When a robot's turning axis runs away, a dog on the moving part pushes into a steel tube that folds. You design the block that holds this tube, on the fixed plate. Datum: turning axis and top of the plate.

- The tube with its end caps is 88 mm long and 48 mm across the caps. It lies square to the radius at its middle, 252 mm from the axis, and one M5 screw keeps it there.
- The dog's blade runs at 246 to 266 mm radius, the corners of its flat outer face at 267.2 mm, its lower end 27 mm above the plate. It comes from either side.
- The plate offers M12 threads at 256 mm radius, 13.5° and 23.5° to each side of the middle, and 12 mm dowels at 18.5°. Its edge is a flat 276 mm from the axis.
- The drive's flange fills the plate out to 225 mm radius.
- A 5 mm switch cam goes on top, on M4 screws at 235 mm radius, 17° and 24° to each side. Moving parts pass 63 mm above the plate.

The tube passes on up to 70 kN. Sixty a year.

The blade has to enter from both ends and the tube has to push against solid metal, so the block is an arc of 27° to each side with a groove along it and a gap across its middle.

The groove is 26 mm wide and gives the 20 mm blade 3 mm on the inside and, at its corners, 1.8 mm on the outside. It is narrower than the 48 mm caps, so whichever cap is not struck bears on the groove's two walls. The gap is 88.4 mm, a loose fit for the tube.

The floor is 13 mm thick. M12 heads on it reach 25 mm, 2 mm under the blade. It also ties the two halves together: if each dowel takes half of 70 kN, the floor pulls 35,000 / (13 × 44) = 61 MPa beside the M5 hole.

At 57 mm high, the block and its 5 mm cam pass under the moving parts by 1 mm. The outside is cut flush with the plate's edge. I mill it from S355 plate.

The part in CadQuery (millimetres):

```python
"""Waist stop."""

import math
import cadquery as cq

PEDESTAL_W = 540
STOP_R = 256
STOP_W = 58
STOP_H = 57
STOP_ARC = 27
STOP_GROOVE = 26
STOP_FLOOR = 13
CRUSH_L = 76
CRUSH_Y = 252
CRUSH_CAP_T = 6
CAM_R = 226
HARD_DOWEL = (12, 18)
METRIC = {3: (0.5, 3.4, 5.5, 2.5, 6.5), 4: (0.7, 4.5, 7, 3, 8), 5: (0.8, 5.5, 8.5, 4, 9.5), 6: (1, 6.6, 10, 5, 11), 8: (1.25, 9, 13, 6, 14),
          10: (1.5, 11, 16, 8, 17.5), 12: (1.75, 13.5, 18, 10, 20), 16: (2, 17.5, 24, 14, 26), 20: (2.5, 22, 30, 17, 33)}


def polar(r, angle):
    return r * math.cos(math.radians(angle)), r * math.sin(math.radians(angle))


def level(z):
    return cq.Workplane("XY", origin=(0, 0, z))


def tap(body, z, points, m, depth):
    """Blind tapped holes, drilled three pitches deeper."""
    pitch = METRIC[m][0]
    return (
        body.copyWorkplane(level(z))
        .pushPoints(points).hole(m, depth)
        .copyWorkplane(level(z))
        .pushPoints(points).hole(round(m - pitch + 0.01, 1), depth + 3 * pitch)
    )


STOP_BOLTS, STOP_DOWELS = ([polar(STOP_R, 90 + side * a) for side in (-1, 1) for a in angles] for angles in ((13.5, 23.5), (18.5,)))
TOP_RIM = 6
CRUSH_HALF = CRUSH_L / 2 + CRUSH_CAP_T
STOP_GAP = CRUSH_HALF + 0.2
CAM_SCREWS = [polar(CAM_R + 9, 90 + a) for a in (-24, -17, 17, 24)]


def stop_arc(r0, r1, z0, z1):
    """A length of ring about the waist axis."""
    start, end = 90 - STOP_ARC, 90 + STOP_ARC
    return (
        level(z0)
        .moveTo(*polar(r0, start))
        .threePointArc((0, r0), polar(r0, end))
        .lineTo(*polar(r1, end))
        .threePointArc((0, r1), polar(r1, start))
        .close()
        .extrude(z1 - z0)
    )


part = (
    stop_arc(STOP_R - STOP_W / 2, STOP_R + STOP_W / 2, 0, STOP_H)
    .intersect(cq.Workplane("XY").box(PEDESTAL_W, PEDESTAL_W + 2 * TOP_RIM, 3 * STOP_H))
    .cut(stop_arc(STOP_R - STOP_GROOVE / 2, STOP_R + STOP_GROOVE / 2, STOP_FLOOR, STOP_H))
    .cut(level(STOP_FLOOR).box(2 * STOP_GAP, PEDESTAL_W, STOP_H - STOP_FLOOR, centered=(True, False, False)))
)

part = (
    part.copyWorkplane(level(STOP_FLOOR))
    .pushPoints(STOP_BOLTS).hole(METRIC[12][1], STOP_FLOOR)
    .copyWorkplane(level(STOP_FLOOR))
    .pushPoints(STOP_DOWELS).hole(HARD_DOWEL[0], STOP_FLOOR)
    .copyWorkplane(level(STOP_FLOOR))
    .pushPoints([(0, CRUSH_Y)]).hole(5, STOP_FLOOR)
)

result = tap(part, STOP_H, CAM_SCREWS, 4, 10)
```
